This handle takes two fingers on a pair of pet nail scissors: one inside it, up to 16 mm thick, and the next one resting behind.

- Datum: pivot at x = y = 0, blades' sliding plane at z = 0, handles toward −x.
- Steel tang to be held: z = 0 to 1.8. It enters at x = −17.4 between y = −1.9 and −6.1, and ends at x = −47 between y = −2.2 and −11.7. It has a 2.4 mm hole at (−40, −6.5).
- Thumb handle, when shut: 6.5 mm thick, centred on z = 0, with its inner side at y = 1. A bump on it, 2.4 mm wide at x = −51.5, must land on this handle at y = −1.
- The first finger pushes toward +y about 62 mm from the pivot, with up to 90 N.
- Pull off the tang: 150 N.
- Pouch limits: x = −105 and y = −38.
- Rinsed often and put away damp.
- Quantity: 200,000 a year.

Two fingers need two different holds. The first gets a closed oval, 24.8 × 18.2 mm, centred at (−60.3, −13) with its long axis slanted by 28°. The next lies on an open, curved rest that runs out to about x = −90, inside the pouch limit.

The material is PP-GF30, moulded over the tang. Plastic through the tang's hole takes the 150 N pull at 17 MPa in shear. The straight inner side lies at y = −1, where the thumb handle's bump lands.

The mould parts at half height, with 3° of draft. Where the rest joins the loop the plastic is thick and would sink, so a pocket 2.2 mm deep cores it from below. Recesses of 0.45 mm thin the broad part ahead of the loop.

The tang has 3.25 mm of plastic below it and only 1.45 mm above, and within the recesses 2.8 mm below and only 1 mm above, so the melt would lift it. A pin from below props it, leaving a 1.6 mm hole. A retracting pin from above holds it down and leaves a shallow round mark.

The model, in FreeCAD:

```python
"""Finger handle."""

from math import radians, sin, tan
import FreeCAD as App
import Part
from FreeCAD import Vector

BLADE_T, BLADE_EDGE_R = 1.8, 0.3
UPPER_BLADE = [(-5.5, -3.2, 14), (13.4, -5.7, 0.5), (14.6, -3, 8), (15, -0.3, 1), (-2.2, 5.2, 17), (-16.2, -2, 14)]
UPPER_TANG = [(-47, -2.2, 2), (-47, -12.1, 2), (-18, -6.3, 30)]  # flares inside the handle
ANCHOR_D = 2.4
UPPER_ANCHOR = (-40, -6.5)
HANDLE_T, DRAFT, EDGE_R = 6.5, 3, 1.1
MOUTH_X, MOUTH_W, MOUTH_R = -17.4, 6.2, 1.6
GAP = 2  # between the straight inner sides
STOP_X = -51.5
FINGER_BACK = [(-59, 0), (-66.9, -1.9), (-71.9, -6.1), (-75.8, -12.8), (-83, -18.2), (-88.2, -23.2), (-90.4, -28.7)]
FINGER_FRONT = [(-87.6, -29.9), (-83.9, -24.1), (-76, -21.4), (-69.2, -24.3), (-61.5, -25.9),
                (-54.5, -23.2), (-46.9, -17.9), (-32.3, -10.7)]
FINGER_NECK_WAY = (1, 0.17)
REST_WAY = (-0.27, -0.96)
FINGER_LOOP_AT, FINGER_LOOP, FINGER_LOOP_SLANT = (-60.3, -13), (12.4, 9.1), 28
RECESS_DEPTH, RECESS_SLOPE, RECESS_RIM = 0.45, 25, 3.9  # the same recess in the underside
RECESS_TIP_R, RECESS_FLOOR_R, RECESS_TOP_R = 0.6, 1.5, 2.2
FINGER_RECESS = [(-55, -18.5), (-47, -13.9), (-39, -9.6), (-31, -6.1)]
RECESS_RUN_OUT = 6  # of the inner side, further into the loop
SUPPORT_D = 1.6
UPPER_SUPPORT = (-45.8, -9.8)
MARK_D, MARK_DEPTH = 2.4, 0.1  # left by the retracting pin that holds the upper tang down on its support
POCKET_AT, POCKET, POCKET_SLANT = (-76.3, -17.8), (5, 2.8), 15  # cores out the rest's root from below
POCKET_DEPTH, POCKET_R = 2.2, 0.8

UP = Vector(0, 0, 1)


def level(body, z):
    """The flat face at that height."""
    flat = [face for face in body.Faces if isinstance(face.Surface, Part.Plane) and abs(face.Surface.Axis.z) > 0.9999]
    return min(flat, key=lambda face: abs(face.CenterOfMass.z - z))


def rounded(outline):
    """A closed polygon whose corners are given as x, y and radius."""
    arcs = []
    corners = [Vector(x, y, 0) for x, y, _ in outline]
    for i, (corner, (_, _, r)) in enumerate(zip(corners, outline)):
        a = (corners[i - 1] - corner).normalize()
        b = (corners[(i + 1) % len(corners)] - corner).normalize()
        half_angle = a.getAngle(b) / 2
        start = corner + a * (r / tan(half_angle))
        middle = corner + (a + b).normalize() * (r / sin(half_angle) - r)
        end = corner + b * (r / tan(half_angle))
        arcs.append(Part.Arc(start, middle, end))

    edges = []
    for i, arc in enumerate(arcs):
        edges += [Part.makeLine(arcs[i - 1].EndPoint, arc.StartPoint), arc.toShape()]
    return Part.Wire(edges)


def make_upper_blade():
    """The blank of the blade, whose tang sits in the handle."""
    blank = Part.Face(rounded(UPPER_BLADE + UPPER_TANG)).extrude(UP * BLADE_T)
    blank = blank.makeFillet(BLADE_EDGE_R, level(blank, BLADE_T).Edges)
    return blank.cut(Part.makeCylinder(ANCHOR_D / 2, BLADE_T, Vector(*UPPER_ANCHOR, 0)))


def spline(points, start_way, end_way):
    """A cubic spline through the points; the lengths of the end tangents count too."""
    spans = [(b - a).Length for a, b in zip(points, points[1:])]
    slopes = [(b - a) * (1 / span) for a, b, span in zip(points, points[1:], spans)]
    n = len(spans)

    # settle the inner tangents until the curvature is continuous
    ways = [start_way] + slopes[1:] + [end_way]
    for _ in range(50):
        for i in range(1, n):
            before, after = spans[i - 1], spans[i]
            pull = (slopes[i - 1] * 3 - ways[i - 1]) * after + (slopes[i] * 3 - ways[i + 1]) * before
            ways[i] = pull * (0.5 / (before + after))

    poles = [points[0], points[0] + start_way * (spans[0] / 3)]
    for i in range(1, n):
        a = points[i] + ways[i] * (spans[i] / 3)
        b = points[i + 1] - ways[i + 1] * (spans[i] / 3)
        poles.append(a - (b - a) * (spans[i - 1] / spans[i]))
    poles += [points[-1] - end_way * (spans[-1] / 3), points[-1]]

    knots = [sum(spans[:i]) for i in range(n + 1)]
    curve = Part.BSplineCurve()
    curve.buildFromPolesMultsKnots(poles, [4] + [1] * (n - 1) + [4], knots, False, 3)
    return curve.toShape()


def param(edge, k):
    """The edge's parameter at a fraction of its range."""
    first, last = edge.ParameterRange
    return first + (last - first) * k


def position(edge, k):
    return edge.valueAt(param(edge, k))


def tangent(edge, k):
    return edge.tangentAt(param(edge, k))


def eased(edges, r, corners):
    """A counterclockwise loop of edges with arcs at the ends of the numbered ones; a line meets each such corner."""
    spans, arcs = [[0, 1] for _ in edges], {}
    for i in corners:
        j = (i + 1) % len(edges)
        a, b = edges[i], edges[j]
        curve, end, line = (a, 1, b) if isinstance(b.Curve, Part.Line) else (b, 0, a)
        corner, across = position(curve, end), UP.cross(tangent(line, 0))
        # halve the way to the point whose arc also touches the line
        near, far = end, 1 - end
        for _ in range(50):
            at = (near + far) / 2
            inward = UP.cross(tangent(curve, at))
            centre = position(curve, at) + inward * r
            if (centre - corner).dot(across) < r:
                near = at
            else:
                far = at
        on_line = (centre - across * r - position(line, 0)).Length / line.Length
        spans[i][1], spans[j][0] = (at, on_line) if end else (on_line, at)
        middle = centre - (inward + across).normalize() * r
        arcs[i] = Part.Arc(position(a, spans[i][1]), middle, position(b, spans[j][0])).toShape()

    loop = []
    for i, (edge, span) in enumerate(zip(edges, spans)):
        loop.append(edge if span == [0, 1] else edge.Curve.toShape(param(edge, span[0]), param(edge, span[1])))
        if i in arcs:
            loop.append(arcs[i])
    return loop


def drafted(loop, rise, angle):
    """A loft that rises from a counterclockwise loop of edges, its walls leaning in by the angle."""
    inset, lift = rise * tan(radians(angle)), UP * rise
    rows, ways = [], []
    for edge in loop:
        if isinstance(edge.Curve, Part.Line):
            n = 1
        elif isinstance(edge.Curve, Part.Circle):
            n = 2
        else:
            n = 60
        steps = [k / n for k in range(n + 1)]
        rows.append([position(edge, k) + UP.cross(tangent(edge, k)) * inset + lift for k in steps])
        ways.append([tangent(edge, 0), tangent(edge, 1)])

    edges = []
    for i, points in enumerate(rows):
        points[0] = rows[i - 1][-1]
        if len(points) == 2:
            edges.append(Part.makeLine(*points))
        elif len(points) == 3:
            edges.append(Part.Arc(*points).toShape())
        else:
            edges.append(spline(points, *ways[i]))
    return Part.makeLoft([Part.Wire(loop), Part.Wire(edges)], True, True)


def handle_half(outline, loop, recess_side, recess_y):
    """What lies above the parting: a drafted slab with a recess and a loop, all edges blended."""
    top, floor = HANDLE_T / 2, HANDLE_T / 2 - RECESS_DEPTH
    side = [Vector(x, y, floor) for x, y in recess_side]
    start, tip = side[0], side[-1]
    tip_corner = Vector(tip.x, recess_y, floor)
    start_corner = Vector(start.x - RECESS_RUN_OUT, recess_y, floor)
    side_curve = Part.BSplineCurve()
    side_curve.interpolate(side)
    recess = [
        side_curve.toShape(),
        Part.makeLine(tip, tip_corner),
        Part.makeLine(tip_corner, start_corner),
        Part.makeLine(start_corner, start),
    ]
    recess = eased(recess, RECESS_TIP_R, range(4))

    half = drafted(outline, top, DRAFT)
    half = half.cut(drafted(recess, 1.2 * RECESS_DEPTH, RECESS_SLOPE - 90))
    face = level(half, top)
    inner_wires = [wire for wire in face.Wires if not wire.isSame(face.OuterWire)]
    half = half.makeFillet(RECESS_TOP_R, inner_wires[0].Edges)
    half = half.makeFillet(RECESS_FLOOR_R, level(half, floor).Edges)
    half = half.makeFillet(EDGE_R, level(half, top).OuterWire.Edges)

    half = half.cut(drafted(loop, HANDLE_T, -DRAFT))
    middle = loop[0].CenterOfMass + UP * (top / 2)
    wall = min(half.Faces, key=lambda face: (face.CenterOfMass - middle).Length)
    rim = [edge for edge in wall.Edges if edge.CenterOfMass.z > top / 2]
    return half.makeFillet(EDGE_R, rim)


def make_pocket():
    length, width = POCKET
    x, r = (length - width) / 2, width / 2
    slot = [
        Part.makeLine(Vector(-x, -r, 0), Vector(x, -r, 0)),
        Part.Arc(Vector(x, -r, 0), Vector(x + r, 0, 0), Vector(x, r, 0)).toShape(),
        Part.makeLine(Vector(x, r, 0), Vector(-x, r, 0)),
        Part.Arc(Vector(-x, r, 0), Vector(-x - r, 0, 0), Vector(-x, -r, 0)).toShape(),
    ]
    pocket = drafted(slot, POCKET_DEPTH, DRAFT)
    pocket = pocket.makeFillet(POCKET_R, level(pocket, POCKET_DEPTH).Edges)
    pocket.Placement = App.Placement(Vector(*POCKET_AT, -HANDLE_T / 2), App.Rotation(UP, POCKET_SLANT))
    return pocket


def finger_grip():
    inner, outer = -GAP / 2, -GAP / 2 - MOUTH_W
    mouth_start, mouth_end, stop = Vector(MOUTH_X, outer, 0), Vector(MOUTH_X, inner, 0), Vector(STOP_X, inner, 0)
    back = spline([stop] + [Vector(*p, 0) for p in FINGER_BACK], Vector(-1, 0, 0), Vector(*REST_WAY, 0))

    # the tip's arc carries on from the back
    tip_start, tip_end = Vector(*FINGER_BACK[-1], 0), Vector(*FINGER_FRONT[0], 0)
    chord = tip_end - tip_start
    halfway = Vector(*REST_WAY, 0).normalize() + chord * (1 / chord.Length)
    tip_middle = tip_start + halfway * (chord.Length / halfway.dot(halfway))
    tip = Part.Arc(tip_start, tip_middle, tip_end).toShape()

    front = spline(
        [Vector(*p, 0) for p in FINGER_FRONT] + [mouth_start],
        tangent(tip, 1),
        Vector(*FINGER_NECK_WAY, 0),
    )
    outline = [Part.makeLine(mouth_start, mouth_end), Part.makeLine(mouth_end, stop), back, tip, front]
    outline = eased(outline, MOUTH_R, (0, 4))

    loop_at = Vector(*FINGER_LOOP_AT, 0)
    loop = [Part.Ellipse(loop_at, *FINGER_LOOP).toShape().rotated(loop_at, UP, FINGER_LOOP_SLANT)]
    pocket = make_pocket()
    support = Part.makeCylinder(SUPPORT_D / 2, HANDLE_T, Vector(*UPPER_SUPPORT, BLADE_T / 2), Vector(0, 0, -1))
    mark = Part.makeCylinder(
        MARK_D / 2,
        MARK_DEPTH,
        Vector(*UPPER_SUPPORT, HANDLE_T / 2 - RECESS_DEPTH),
        Vector(0, 0, -1),
    )

    half = handle_half(outline, loop, FINGER_RECESS, inner - RECESS_RIM)
    return half.fuse(half.mirror(Vector(0, 0, 0), UP)).cut(pocket).cut(support).cut(mark)


result = finger_grip().cut(make_upper_blade())
Part.show(result)
```
